This cover closes the rear of a robot's elbow housing, over a motor's end and a loop of cable. The datum is the centre of the housing's flat rear face, seen from behind.

- The face is a rounded rectangle, 96 mm wide and 133 mm high. A gasket holds the cover 0.8 mm off it.
- Four M4 threads lie 36 mm to each side and 51 mm above and below the centre.
- The motor's round end, 34 mm across, is centred 28 mm below and 3 mm to the right. It reaches 24 mm back.
- A 7 mm cable loop reaches 37.5 mm back, 23.5 mm above and 10 mm to the right.
- The elbow swings about a level axis 58 mm ahead of the face and 24.5 mm below its centre. Nothing may pass 117 mm from that axis.
- Hosed down daily, IP65; knocks from pots and tools.
- The motor and its cables carry 200 V. The gasket insulates, so the cover is earthed through its four screws.
- 1,200 a year.

The swing circle and the cable loop fix the shape between them. The cover runs 43 mm back, which leaves about 3 mm behind the loop. Its top slopes down toward the rear, so its furthest point stays about 114 mm from the swing axis.

A folded sheet cover would need seams on this curved form. A380 die casting makes the shell, bosses and screw seats in one piece, and 1,200 a year gives the die steady work. Walls are about 2.5 mm. All sides narrow toward the rear, so the shell leaves the die in a straight pull.

The four screws sit in deep pockets, close to the joint, with 2.5 mm of metal under each head. They press directly on the gasket instead of bending the crown. Each pocket opens outward at its corner, and a driver reaches the screw from behind. Bosses with walls of about 1.5 mm surround the pockets inside. Paint protects the casting, but the four screw seats are masked from it. The screw heads earth the cover there, and a painted seat could leave it live if a wire chafes through.

CAD program (CadQuery, mm):

```python
"""Elbow cover.

The origin is on the elbow's swing axis, with x forward, y to the left seen from behind, and z up.
The housing's rear face is x = -58, and its centre is y = 0, z = 24.5.
"""

import math
import cadquery as cq

DRAFT = 1.2
COVER_WALL = 2.5
GASKET_GAP = 0.8
CLEAR = {2.5: 2.9, 3: 3.4, 4: 4.5, 5: 5.5, 6: 6.6, 8: 9, 10: 12}
HEAD = {2.5: 4.5, 3: 5.5, 4: 7, 5: 8.5, 6: 10, 8: 13, 10: 16}


def polar(r, angle, centre=(0, 0)):
    return centre[0] + r * math.cos(math.radians(angle)), centre[1] + r * math.sin(math.radians(angle))


def grid(w, h, centre=(0, 0)):
    return [(centre[0] + i * w / 2, centre[1] + j * h / 2) for i, j in ((1, -1), (1, 1), (-1, 1), (-1, -1))]


def oval(x, z0, z1, half, n):
    """A section across X, z0 to z1 high and 2 x half wide, with draft from y = 0. n: 2 an ellipse, 5 nearly square."""
    z, high, lean, edges = (z0 + z1) / 2, (z1 - z0) / 2, half * math.tan(math.radians(DRAFT)), []
    for way in (1, -1):
        turns = [k * math.pi / 400 for k in range(401)]
        rise = [abs(math.sin(t)) ** (2 / n) if 0 < k < 400 else 0 for k, t in enumerate(turns)]
        fine = [
            cq.Vector(x, way * half * r, z + (high - lean * r) * math.copysign(abs(math.cos(t)) ** (2 / n), math.cos(t)))
            for t, r in zip(turns, rise)
        ]
        run = [0]
        for a, b in zip(fine, fine[1:]):
            run.append(run[-1] + (b - a).Length)
        points = [fine[0]]
        for k in range(1, 12):
            s = run[-1] * k / 12
            i = sum(r <= s for r in run) - 1
            points.append(fine[i] + (fine[i + 1] - fine[i]) * ((s - run[i]) / (run[i + 1] - run[i])))
        points.append(fine[-1])
        ways = [cq.Vector(0, out * way * half, -lean).normalized() * (run[-1] / 12) for out in (1, -1)]
        edges.append(cq.Edge.makeSpline(points, tangents=ways, parameters=list(range(13)), scale=False))
    return cq.Wire.assembleEdges(edges)


def body(rows):
    return cq.Workplane(obj=cq.Solid.makeLoft([oval(*row) for row in rows]))


ELBOW_BACK = -58
ELBOW_JOINT = (-42, 91, 48, 4.5)  # z0, z1, half width and fullness where the cover meets the housing
ELBOW_COVER_ROWS = [
    (ELBOW_BACK - GASKET_GAP, *ELBOW_JOINT),
    (-73, -36, 84, 47, 4.5),
    (-86, -29, 74, 45, 4.5),
    (-96, -22, 61, 41, 4.5),
    (-101, -13, 48, 33, 4.2),
]
ELBOW_SCREWS = [(y, z, out) for (y, z), out in zip(grid(72, 102, (0, 24.5)), (315, 45, 135, 225))]
SCREW_SEAT = GASKET_GAP + COVER_WALL


def screw_pockets(part, screws, screw, rim, top, wall=0):
    """Sinks the screws into a cover; with wall, takes their bosses out of its hollow."""
    floor = rim + 1 if wall else rim - SCREW_SEAT
    d = HEAD[screw] + 1.5 + 2 * wall + 2 * (floor - top) * math.tan(math.radians(2))
    for y, z, out in screws:
        pocket = (
            cq.Workplane("YZ", origin=(top, 0, 0))
            .pushPoints([polar(8, out, (y, z))])
            .slot2D(16 + d, d, out)
            .extrude(floor - top, taper=2)
        )
        part = part.cut(pocket)
        if not wall:
            hole = (
                cq.Workplane("YZ", origin=(floor, 0, 0))
                .pushPoints([(y, z)])
                .circle(CLEAR[screw] / 2 + 0.15)
                .extrude(rim - floor, taper=2)
            )
            part = part.cut(hole)
    return part


def elbow_cover_outside():
    return screw_pockets(body(ELBOW_COVER_ROWS), ELBOW_SCREWS, 4, ELBOW_BACK, ELBOW_COVER_ROWS[-1][0] + 3)


def elbow_cover_room():
    shifts = [(1, 1.05), (0.6, 1), (1, 0.95), (1.8, 0.8), (COVER_WALL, 0.5)]  # forward, and inward in walls
    room = body([
        (x + on, z0 + k * COVER_WALL, z1 - k * COVER_WALL, half - k * COVER_WALL, n)
        for (x, z0, z1, half, n), (on, k) in zip(ELBOW_COVER_ROWS, shifts)
    ])
    return screw_pockets(room, ELBOW_SCREWS, 4, ELBOW_BACK, ELBOW_COVER_ROWS[-1][0] + 3, 1.3)


result = elbow_cover_outside().cut(elbow_cover_room())
```
